This link joins two small motors that keep a drone's camera level, and it turns with the first about the roll axis, which is the datum. The first motor's rotor has a flat face of 28 mm, a centring boss of 5 mm that stands 2 mm high, and two M2.5 threads 7 mm to the left and right. The second motor's housing ends in a flat face of 17 x 25 mm with two M3 threads, 31.5 mm to the right and 9 mm above and below. A fixed 3 mm pin stands 18 mm straight above the axis; the link must turn 30 degrees each way and then stop against it. It carries 0.26 kg, up to three times gravity in landings, and 0.07 N m. Twenty a year.

Both motors offer parallel flat faces, so a flat plate can join them. It is laser-cut from 3 mm 5052-H32 sheet, with no bend to disturb the angle between the axes. At 3 mm it is thicker than the boss is high, so the boss stays below the screw heads.

A 5.2 mm hole centres the link on the boss, and 2.9 mm holes take the rotor's screws. From a hub of 28 mm an arm of the same width runs 40 mm to the right. It covers the end face of the second housing, which is held through two 3.4 mm holes.

Above the hub a lobe reaches 22.5 mm from the axis. In it an arc slot, 3.6 mm wide at 18 mm radius, runs round the pin. Its centre line spans 33 degrees each way, so the pin stops the link just past its working range, and the leads cannot wind up.

The model, in CadQuery:

```python
"""Roll link, drawn lying flat: z is the roll axis, x points right and y up. The first motor's rotor bears on the face at z = LINK_T."""

from math import cos, radians, sin

import cadquery as cq

M3_FREE, M25_FREE = 3.4, 2.9  # clearance holes for M3 and M2.5 in laser-cut sheet
TILT_X = 23
ROLL_RANGE = (-30, 30)
OVERRUN = 3
HOUSING_T = 17
HOUSING_W = 28
HOUSING_SCREW_Y = 9
PIN_R = 18
CUP_SCREW_R = 7
CUP_BOSS_D = 5
LINK_T = 3
LOBE_W = 9
STOP_SLOT_W = 3.6
LINK_HOLES = [(TILT_X + HOUSING_T / 2, s * HOUSING_SCREW_Y) for s in (1, -1)]
CUP_HOLES = [(CUP_SCREW_R, 0), (-CUP_SCREW_R, 0)]


def polar(r, angle):
    return r * cos(radians(angle)), r * sin(radians(angle))


def stop_lobe(start, sweep):
    """The lobe of a link, whose arc slot takes the stop pin."""
    r = PIN_R + LOBE_W / 2
    return (
        cq.Workplane("XY")
        .lineTo(*polar(r, start - 14))
        .threePointArc(polar(r, start + sweep / 2), polar(r, start + sweep + 14))
        .close()
        .extrude(LINK_T)
        .edges("|Z")
        .edges(">Y")
        .fillet(2)
    )


def stop_slot(start, sweep):
    """The arc slot for the stop pin, as a solid to cut away."""
    r_in, r_out = PIN_R - STOP_SLOT_W / 2, PIN_R + STOP_SLOT_W / 2
    end, middle = start + sweep, start + sweep / 2
    return (
        cq.Workplane("XY")
        .moveTo(*polar(r_out, start))
        .threePointArc(polar(r_out, middle), polar(r_out, end))
        .tangentArcPoint(polar(r_in, end), relative=False)
        .threePointArc(polar(r_in, middle), polar(r_in, start))
        .tangentArcPoint(polar(r_out, start), relative=False)
        .close()
        .extrude(LINK_T)
    )


def make_roll_link():
    slot = (90 + ROLL_RANGE[0] - OVERRUN, ROLL_RANGE[1] - ROLL_RANGE[0] + 2 * OVERRUN)
    length, r = TILT_X + HOUSING_T, HOUSING_W / 2
    return (
        cq.Workplane("XY")
        .moveTo(0, -r)
        .lineTo(length, -r)
        .lineTo(length, r)
        .lineTo(0, r)
        .threePointArc((-r, 0), (0, -r))
        .close()
        .extrude(LINK_T)
        .edges("|Z and >X")
        .fillet(2)
        .union(stop_lobe(*slot))
        # pilot, cup screws and the stop slot
        .cut(cq.Workplane("XY").circle((CUP_BOSS_D + 0.2) / 2).extrude(LINK_T))
        .cut(cq.Workplane("XY").pushPoints(CUP_HOLES).circle(M25_FREE / 2).extrude(LINK_T))
        .cut(stop_slot(*slot))
        .cut(cq.Workplane("XY").pushPoints(LINK_HOLES).circle(M3_FREE / 2).extrude(LINK_T))
    )


result = make_roll_link()
```
